The thumb of a prosthetic hand is swung by hand through 58° about an upright axis, and flexes by motor about a level one, 14.8 mm out. This piece joins the two; 200 are needed a year. Heights count from the flexion axis. Frame lugs lie at -12.9 and +10.6 mm. A 4 mm pin reaches up to -0.9, and a hollow one down to +6.1; a 2.2 mm lead must enter between them and leave upward. A cover over the lead is held by two M2 screws, 6 mm out from the upright axis, at +4.6 and -4.6. A 3 mm stop pin stands 3 mm out of the lower lug, 6.4 mm from the axis. A sprung 6 mm ball presses at -6.8, and must hold both end positions. Seen from above, with the thumb at the side, the ball lies 110° clockwise from the line out to the flexion axis, and the stop pin 140°; the thumb swings anticlockwise to oppose. The thumb's housing is 9.6 mm wide, with a head of 11.2 mm radius, and flexes 60° between stops; a 4 mm hexagon axle carries its 2.1 N m.

The ball scrapes along this piece at every change of grip, and a pressed axle loads thin cheeks, so it is milled from stainless 420, a steel that can be hardened.

A barrel of 15.2 mm diameter fills the space between the lugs, less 0.2 mm at each end, and turns on the pins with a 4.04 mm bore. From it a fork reaches out, with a 10 mm gap and cheeks 2.6 mm thick. Hexagon holes in both take the axle without play; a milling cutter can't leave their sharp corners, so they are wire-cut through both cheeks at once, after hardening. The fork's floor lies 3.3 mm from the swivel's axis. That clears the housing's head by 0.3 mm, gives its stops a flat to land on, and leaves 1.3 mm of wall over the bore.

Two conical dimples, 58° apart, catch the ball. A groove in the lower end runs on the stop pin. A 3 mm slot between the pins' ends, with a flared mouth, lets the lead in to the axis. Two M2 threads through the cheek on that side take the cover's screws.

CAD program (build123d, mm):

```python
"""Swivel bracket."""

import math
from build123d import *

X, Y, Z = Vector(1, 0, 0), Vector(0, 1, 0), Vector(0, 0, 1)
SIDES = (-1, 1)
LEAD_IN = 0.3
RUN = 0.04
HEX = 4
CASE_W = 9.6
SWIVEL, THUMB_Z, THUMB_REACH = (7.6, 14), 64.4, 14.8
THUMB_TURN, THUMB_LEAN = 20, 34.5
OPPOSITION = 58
BARREL_R = 7.6
BARREL_Z = (51.7, 74.8)
ARM_R = 6.5
ARM_FLOOR = 3.3
SWIVEL_PIN_D = 4
LEAD_SLOT_W, LEAD_SLOT_Z, LEAD_MOUTH = 3, (1.5, 3.7), (1, 6)  # its way from the arm to the swivel's axis; the mouth's place and size
LID_SCREWS = ((6, 4.6), (6, -4.6))
STOP_R = 6.4
STOP_ANGLE = 240
STOP_D = 3
STOP_UP = 3.2
PLUNGER_Z = 57.6
DIMPLE_D = 5.3
DIMPLE_PILOT_D = 1.5


def polar(r, angle):
    return r * math.cos(math.radians(angle)), r * math.sin(math.radians(angle))


def outline(plane, points, radius=0):
    """A polygon on a plane, its corners rounded."""
    with BuildSketch(plane) as sketch:
        Polygon(*points, align=None)
        if radius:
            fillet(sketch.vertices(), radius)
    face = sketch.face() if plane == Plane.XY else sketch.sketch.face()
    return face if face.normal_at().dot(plane.z_dir) > 0 else -face


def front(y):
    """The plane at y that is seen from the back of the hand: x to the right, z up."""
    return Plane.XZ.offset(-y)


def block(x, y, z):
    (x0, x1), (y0, y1), (z0, z1) = sorted(x), sorted(y), sorted(z)
    return Solid.make_box(x1 - x0, y1 - y0, z1 - z0, Plane((x0, y0, z0)))


def both(width):
    return -width / 2, width / 2


def rod(at, way, d, length):
    return Solid.make_cylinder(d / 2, length, Plane(at, z_dir=way))


def bore(at, way, d, depth):
    add(rod(at, way, d, depth), mode=Mode.SUBTRACT)


def sink(at, way, d, above=1):
    """A 90 degree countersink that is d across at the face."""
    add(Solid.make_cone(d / 2, 0, d / 2, Plane(at, z_dir=way)), mode=Mode.SUBTRACT)
    if above:
        bore(at, -Vector(way), d, above)


def hexagon(plane, across_flats):
    """A corner lies on the plane's x."""
    return outline(plane, [polar(across_flats / math.sqrt(3), 60 * k) for k in range(6)])


BRACKET = Pos(*SWIVEL, THUMB_Z) * Rot(0, 0, THUMB_TURN)
THUMB = BRACKET * Pos(THUMB_REACH, 0, 0) * Rot(0, THUMB_LEAN, 0)
THUMB_GEAR = THUMB * Plane((0, 0, 0), x_dir=-Y, z_dir=-Z).location
ACROSS = {side: Plane((0, 0, 0), x_dir=Y, z_dir=X * side).location for side in SIDES}  # z along the pivot


def swivel_angles():
    """Where a thing on the chassis lies in the bracket's own frame, in the side and in the opposed position."""
    return -THUMB_TURN, -THUMB_TURN - OPPOSITION


low, high = (z - THUMB_Z for z in BARREL_Z)
with BuildPart() as bracket:
    add(rod((0, 0, low), Z, 2 * BARREL_R, high - low))
    with BuildSketch(Plane.XZ):
        Rectangle(THUMB_REACH, 2 * ARM_R, align=(Align.MIN, Align.CENTER))
        with Locations((THUMB_REACH, 0)):
            Circle(ARM_R)
    extrude(amount=BARREL_R, both=True)
    add(block((ARM_FLOOR, 30), both(CASE_W + 0.4), (low, high)), mode=Mode.SUBTRACT)
    with BuildSketch(front(-LEAD_SLOT_W / 2)):  # the lead's way in, between the two pins
        SlotArc(Edge.make_line(*((0, z) for z in LEAD_SLOT_Z)), LEAD_SLOT_W)
    extrude(amount=-2 * BARREL_R, mode=Mode.SUBTRACT)
    sink((LEAD_MOUTH[0], BARREL_R, LEAD_SLOT_Z[0]), -Y, LEAD_MOUTH[1])
    for x, z in LID_SCREWS:
        bore((x, 0, z), Y, 2, BARREL_R)
    for z in ((ARM_R, high), (low, -ARM_R)):
        add(block((ARM_FLOOR, 20), both(20), z), mode=Mode.SUBTRACT)
    bore((0, 0, low), Z, SWIVEL_PIN_D + RUN, high - low)
    sink((0, 0, low), Z, SWIVEL_PIN_D + 2 * LEAD_IN, 0)
    extrude(hexagon(Plane(BRACKET.inverse() * THUMB_GEAR * ACROSS[1]), HEX), BARREL_R, both=True, mode=Mode.SUBTRACT)
    first, last = (STOP_ANGLE + a for a in swivel_angles())
    with BuildSketch(Plane.XY.offset(low)):  # the stop pin's way
        SlotArc(Edge.make_circle(STOP_R - 0.2, start_angle=last, end_angle=first), STOP_D)
        Polygon(polar(STOP_R, last), polar(12, last), polar(12, (first + last) / 2), polar(12, first), polar(STOP_R, first), align=None)
        for angle in (first, last):
            with Locations(Location(polar(STOP_R - 0.2, angle), angle)):
                Rectangle(4, STOP_D, align=(Align.MIN, Align.CENTER))
    extrude(amount=STOP_UP, mode=Mode.SUBTRACT)
    for turn in swivel_angles():
        out = Vector(*polar(1, 270 + turn))
        sink(out * BARREL_R + Z * (PLUNGER_Z - THUMB_Z), -out, DIMPLE_D)
        bore(out * BARREL_R + Z * (PLUNGER_Z - THUMB_Z), -out, DIMPLE_PILOT_D, DIMPLE_D / 2)

result = bracket.part
```
